A conveyor belt is tightened by moving its tail roller along slots in the two side walls. Your part sits on the outside of each wall and moves the roller's axle.

Datum is the axle in mid-travel, with x toward the conveyor's tip. The slot is 9 high and lets the axle go 8 either way. An M8 screw passes through your part and the wall into the axle. An M6 × 45 screw, parallel to the wall and 6.35 from its face, has its head on an end plate at x = 73. Turning it must pull the axle outward. The end plate's inner face is at x = 70.

Belt pull is up to 600 N on each side. It all stays outdoors, and 480 are used a year.

I make it a small block of 12.7 mild steel plate, laser-cut to 56 × 26, then drilled, tapped and zinc plated. Half of 12.7 puts the M6 thread exactly 6.35 from the wall, with 3.35 of metal on each side of it.

A 9 hole takes the M8 screw. The 26 height bridges the 9 slot, so the clamped block bears on sound wall above and below.

The length follows from the travel. The adjusting screw's tip stands at x = 28, and the block's end at 42 in mid-travel. With the axle fully in, 6 of thread is still engaged, one diameter. Fully out, it is 22, so I tap 24 deep. The block then ends at x = 50, still 20 from the end plate. The tapped hole stops 10 short of the M8 hole, so the screws can't meet.

CAD program (CadQuery, mm):

```python
"""Tension block."""

import cadquery as cq

SLAB = 12.7
PITCH = {2.5: 0.45, 3: 0.5, 4: 0.7, 5: 0.8, 6: 1, 8: 1.25, 10: 1.5, 12: 1.75, 14: 2, 16: 2, 20: 2.5}
CLEAR = {2.5: 2.9, 3: 3.4, 4: 4.5, 5: 5.5, 6: 6.6, 8: 9, 10: 11, 12: 13.5, 14: 16, 16: 17.5}
TENSION_BLOCK = (-14, 42)


def tapped(size, depth, on):
    """Blind threads; the tap drill goes two pitches deeper and leaves its point.

    The hole runs along the plane's local Y.
    """
    core, floor = round(size - PITCH[size] + 0.01, 1), depth + 2 * PITCH[size]
    return (
        cq.Workplane(on)
        .polyline([
            (0, -1),
            (size / 2, -1),
            (size / 2, depth),
            (core / 2, depth),
            (core / 2, floor),
            (0, floor + 0.3 * core),
        ])
        .close()
        .revolve(360, (0, 0), (0, 1))
    )


x0, x1 = TENSION_BLOCK
end = cq.Plane(origin=(x1, 0, SLAB / 2), xDir=(0, 1, 0), normal=(0, 0, 1))

result = (
    cq.Workplane("XY")
    .center((x0 + x1) / 2, 0)
    .rect(x1 - x0, 26)
    .extrude(SLAB)
    .edges("|Z")
    .fillet(3)
    .cut(cq.Workplane("XY").circle(CLEAR[8] / 2).extrude(SLAB))
    .cut(tapped(6, 24, end))
)
```
